To cool a vented brushed motor, this piece turns with the rotor at up to 4,500 rpm in either direction, draws air in through slots in the end plate behind the brush gear and throws it out of two vents in a can of 33.98 mm bore. Taking the rotor core's rear face as datum and measuring backward, the vents span 4.1 to 9.5 mm, fixed brush gear starts at 8.2, and magnets of 12.4 mm inner radius end at 1.5; the rotor floats 0.2 mm each way. The core is 24 mm across with five evenly spaced slots whose mouths are 1.7 mm wide, and its winding bulges 3.5 mm back within a 10.5 mm radius. The need is 100,000 a year.

The air must leave outward whichever way the motor turns, so the ten blades are straight and radial. They stand 3.2 mm high on a flat ring and end 7.2 mm behind the core, which leaves 1 mm to the brush gear before float.

The ring is 30 mm across, 2 mm clear of the can all round. Its 21.4 mm bore passes round the winding.

Five legs, 2.8 mm tall, stand on the core's face and carry the ring past the magnets' ends. The legs reach about 12.0 mm radius at their corners, just inside the magnets. From each leg a tongue 1.65 mm wide goes 3 mm into a slot mouth, so the slots drive the fan and varnish can bond it.

It is moulded in PA6, with walls of 1.1 to 1.2 mm and 1° of draft on blades and tongues.

The part in build123d (millimetres):

```python
"""Fan. z = 0 is the ring's rear face and z runs forward: the core's rear face, the brief's datum, is at z = 4.
CORE_Z and FAN_Z are the places of the core's and the ring's rear faces, measured forward from the can's rear rim."""

from build123d import *

UP = (Align.CENTER, Align.CENTER, Align.MIN)
POLES = 5
CORE_Z = 20.5
FAN_D, FAN_BORE, FAN_T, FAN_Z = 30, 21.4, 1.2, 16.5
FAN_LEG_R, FAN_LEG_W, FAN_TONGUE_W, FAN_TONGUE_L = 11.3, 4, 1.65, 3  # the core's coat leaves 1.7 of a slot's mouth
FAN_BLADES, FAN_BLADE_L, FAN_BLADE_T, FAN_BLADE_H = 10, 3.4, 1.1, 3.2


def make_ring(outside, bore, length):
    with BuildPart() as ring:
        Cylinder(outside / 2, length, align=UP)
        Hole(bore / 2)
    return ring.part


with BuildPart() as fan:
    add(make_ring(FAN_D, FAN_BORE, FAN_T))
    with BuildSketch():
        with PolarLocations((FAN_D + FAN_BORE) / 4, FAN_BLADES):
            Rectangle(FAN_BLADE_L, FAN_BLADE_T)
    extrude(amount=-FAN_BLADE_H, taper=1)
    fillet([edge for edge in fan.edges().group_by(Axis.Z)[2] if edge.geom_type == GeomType.LINE], 0.3)
    with BuildSketch(Plane.XY.offset(FAN_T)):  # legs, which stand on the core's face
        with PolarLocations(FAN_LEG_R, POLES, 180 / POLES):
            Rectangle(FAN_BLADE_T, FAN_LEG_W)
    extrude(amount=CORE_Z - FAN_Z - FAN_T)
    with BuildSketch(Plane.XY.offset(CORE_Z - FAN_Z)):  # their tongues go into the mouths of its slots
        with PolarLocations(FAN_LEG_R, POLES, 180 / POLES):
            Rectangle(FAN_BLADE_T, FAN_TONGUE_W)
    extrude(amount=FAN_TONGUE_L, taper=1)

result = fan.part
```
